- Sealed, tilting housing for a camera and a 2.4 GHz antenna on a vehicle's mast; 100 a year.
- Datum: tilt axis, along y; x to the rear, z up. Lens axis at z 43, looking forward.
- Mast tang: 10 thick, corners at x ±12, z 9.3; a slot 5 wide for the lead splits the rear corner, which leaves it at x 11.7. Its corners must stop the tilt at ±30°.
- Nylon washers 12 x 6.4 x 1.6 on both sides; M6 x 25 screw with two disc springs 12.5 across, up to 660 N, on a steel washer 12 x 6.4 x 1.6; M6 insert 7 across, 6 long.
- Camera: 19 x 19 x 12, with a lens 14 across and 12 long. Antenna 14 x 12 x 0.8. Window 21 x 2.
- Lead, 3 across, rises at x 7 and flexes with the tilt.
- Round back: flange 43 x 3.5, spigot with an O-ring 25 x 3 in a groove 25.2 across, three 2.2 mm screws on radius 17.8.
- IP68, -35 to +60 °C.

Metal would screen the antenna, so the head is plastic. Its inside has a square camera seat, an antenna slot and a curved lead entry, which would need a costly mould for 100 a year. I print it in PA12, then smooth, seal and paint it against water.

A round body of radius 25 and 37 long holds camera and back, and narrows to two cheeks 6 thick. The slot between them is 13.2, for tang and washers. Its roof is at z 14: at 30° the tang's corner rises to 12 sin 30° + 9.3 cos 30° = 14.05, and so stops the head without an extra pin. The rear corner, split by the lead's slot, reaches only 13.9 there and stops it about a degree later.

One cheek takes the insert, the other a pocket for the springs, which keep the friction steady as nylon creeps. On the washer's 81 mm² their 660 N make 8 MPa. The insert's hole is 6.6 across, so the knurl melts 0.2 deep into the plastic all round. In a hole of 7, as wide as the insert itself, it would have nothing to melt into and would turn with the screw.

The rear bore is 30, which squeezes the O-ring by a fifth. The lead enters through a bell mouth of radius 12, so tilting doesn't kink it, and is potted above. The window sits 0.5 below the face, safe from scratches.

CAD program (FreeCAD, mm):

```python
"""Camera head. The tilt axis is y through its origin."""

import math
import FreeCAD as App
import Part
from FreeCAD import Vector

FRICTION_T = 1.6
SPRING_H = 0.8
TANG_WIRE_X = 7
TANG_WIRE_D = 4.5
TANG_T = 10
HEAD_R, HEAD_H, HEAD_X, HEAD_ROUND, CHEEK_Y, CHEEK_R = 25, 43, 18.5, 4, 12.6, 12
BEZEL_R, BEZEL_DEEP, LENS_RING_R, GLASS_R = 20, 1.5, 13, 10.5
GLASS_T, TANG_ROOM, BACK_R, BACK_T, ROOM_R, BACK_SCREW_R = 2, 14, 21.5, 3.5, 15, 17.8
CAMERA_W = 19
CAMERA_X = (-15, -3, 9)
CAMERA_LENS_R = 7
MOUTH_H = 4
MOUTH_R = 12
TILT_SPRINGS, WASHER_T = 2, 1.6  # under the tilt screw's head
HEAD_ANTENNA = (12, 0.8, 14)
HEAD_ANTENNA_Y = 12.5


def polar(r, angle):
    return r * math.cos(math.radians(angle)), r * math.sin(math.radians(angle))


def both_ways(points):
    """The points and their mirror images in x."""
    return [*points, *[(-x, y) for x, y in reversed(points) if x]]


def turned(profile):
    """A solid of revolution about z through (r, z)."""
    points = [Vector(r, 0, z) for r, z in profile]
    face = Part.Face(Part.makePolygon(points + points[:1]))
    return face.revolve(Vector(0, 0, 0), Vector(0, 0, 1), 360)


LENS_AXIS = App.Placement(Vector(0, 0, HEAD_H), App.Rotation(Vector(0, 1, 0), 90))  # z points to the rear
BACK_SCREW_SPOTS = [polar(BACK_SCREW_R, a) for a in (60, 180, 300)]
CHEEK_IN = TANG_T / 2 + FRICTION_T
TILT_SEAT = CHEEK_Y - TILT_SPRINGS * SPRING_H - WASHER_T
ROOM_X = 4  # the floor of the room round the camera

flank = polar(HEAD_R, -22)
knee_z, knee_r = 7.4, 10
lean = math.atan2(flank[0] - CHEEK_Y, HEAD_H + flank[1] - knee_z)
reach = knee_r * math.tan(lean / 2)  # from the knee's corner to the ends of its arc
side = [
    (flank[0], HEAD_H + flank[1]),
    (CHEEK_Y + reach * math.sin(lean), knee_z + reach * math.cos(lean)),
    (CHEEK_Y + knee_r * (1 - math.cos(lean / 2)), knee_z - reach + knee_r * math.sin(lean / 2)),
    (CHEEK_Y, knee_z - reach),
    (CHEEK_Y, -2 * CHEEK_R),
]
right = [Vector(-HEAD_X, y, z) for y, z in side]
left = [Vector(-HEAD_X, -y, z) for y, z in side]
outline = [
    Part.LineSegment(right[4], right[3]),
    Part.Arc(right[3], right[2], right[1]),
    Part.LineSegment(right[1], right[0]),
    Part.Arc(right[0], Vector(-HEAD_X, 0, HEAD_H + HEAD_R), left[0]),
    Part.LineSegment(left[0], left[1]),
    Part.Arc(left[1], left[2], left[3]),
    Part.LineSegment(left[3], left[4]),
    Part.LineSegment(left[4], right[4]),
]
head = Part.Face(Part.Wire([c.toShape() for c in outline])).extrude(Vector(2 * HEAD_X, 0, 0))
rims = [e for e in head.Edges
        if abs(abs(e.CenterOfMass.x) - HEAD_X) < 1e-4 and e.CenterOfMass.z > 1 - 2 * CHEEK_R]
head = head.makeFillet(HEAD_ROUND, rims)

# it narrows to the pivot from the side too
toe = polar(CHEEK_R, -16)
corners = [Vector(x, -2 * HEAD_R, z)
           for x, z in both_ways([toe, (HEAD_X + 1, 23), (HEAD_X + 1, HEAD_H + HEAD_R + 1)])]
pivot = Part.Arc(corners[-1], Vector(0, -2 * HEAD_R, -CHEEK_R), corners[0]).toShape()
front = Part.Face(Part.Wire([*Part.makePolygon(corners).Edges, pivot]))
head = head.common(front.extrude(Vector(0, 4 * HEAD_R, 0)))

cuts = [
    Part.makeBox(3 * HEAD_X, 2 * CHEEK_IN, 3 * CHEEK_R,
                 Vector(-1.5 * HEAD_X, -CHEEK_IN, TANG_ROOM - 3 * CHEEK_R)),
    Part.makeCylinder(3.15, 2 * CHEEK_R, Vector(0, 0, 0), Vector(0, -1, 0)),
    Part.makeCylinder(3.3, 2 * CHEEK_R, Vector(0, 0, 0), Vector(0, 1, 0)),  # heat-set insert M6, 7 across its knurl
    Part.makeCylinder(6.5, CHEEK_R, Vector(0, -TILT_SEAT, 0), Vector(0, -1, 0)),  # washer and disc springs
]

lens_cuts = [
    turned([(LENS_RING_R, -HEAD_X), (LENS_RING_R, BEZEL_DEEP - HEAD_X), (BEZEL_R - 1, BEZEL_DEEP - HEAD_X), (BEZEL_R, -HEAD_X)]),
    turned([(0, -HEAD_X), (GLASS_R + 0.3, -HEAD_X), (GLASS_R + 0.3, 0.5 + GLASS_T - HEAD_X), (CAMERA_LENS_R + 0.4, 0.5 + GLASS_T - HEAD_X), (CAMERA_LENS_R + 0.4, ROOM_X), (ROOM_R, ROOM_X),
            (ROOM_R, HEAD_X - BACK_T - 1.2), (ROOM_R + 0.7, HEAD_X - BACK_T), (BACK_R + 0.25, HEAD_X - BACK_T), (BACK_R + 0.25, HEAD_X), (0, HEAD_X)]),
    Part.makeBox(CAMERA_W + 0.5, CAMERA_W + 0.5, 8,
                 Vector(-(CAMERA_W + 0.5) / 2, -(CAMERA_W + 0.5) / 2, CAMERA_X[1])),
    Part.makeBox(HEAD_ANTENNA[0] + 0.5, HEAD_ANTENNA[1] + 0.5, HEAD_ANTENNA[2],
                 Vector(-(HEAD_ANTENNA[0] + 0.5) / 2, HEAD_ANTENNA_Y - (HEAD_ANTENNA[1] + 0.5) / 2, ROOM_X - HEAD_ANTENNA[2])),
]
for x, y in BACK_SCREW_SPOTS:
    lens_cuts.append(Part.makeCylinder(0.9, 6.5, Vector(x, y, HEAD_X - BACK_T - 6.5)))
cuts += [c.transformed(LENS_AXIS.toMatrix()) for c in lens_cuts]

# the lead enters by a bell mouth, and is potted above it
r, flare = TANG_WIRE_D / 2, MOUTH_R - math.sqrt(MOUTH_R**2 - MOUTH_H**2)
half = math.asin(MOUTH_H / MOUTH_R) / 2
bore = Part.makePolygon([
    Vector(r, 0, MOUTH_H),
    Vector(r, 0, HEAD_H - TANG_ROOM),
    Vector(0, 0, HEAD_H - TANG_ROOM),
    Vector(0, 0, 0),
    Vector(r + flare, 0, 0),
])
mouth = Part.Arc(
    Vector(r + flare, 0, 0),
    Vector(r + MOUTH_R * (1 - math.cos(half)), 0, MOUTH_H - MOUTH_R * math.sin(half)),
    Vector(r, 0, MOUTH_H),
).toShape()
lead = Part.Face(Part.Wire([*bore.Edges, mouth]))
lead = lead.revolve(Vector(0, 0, 0), Vector(0, 0, 1), 360)
cuts.append(lead.translated(Vector(TANG_WIRE_X, 0, TANG_ROOM)))

for c in cuts:
    head = head.cut(c)

result = head.removeSplitter()
Part.show(result)
```
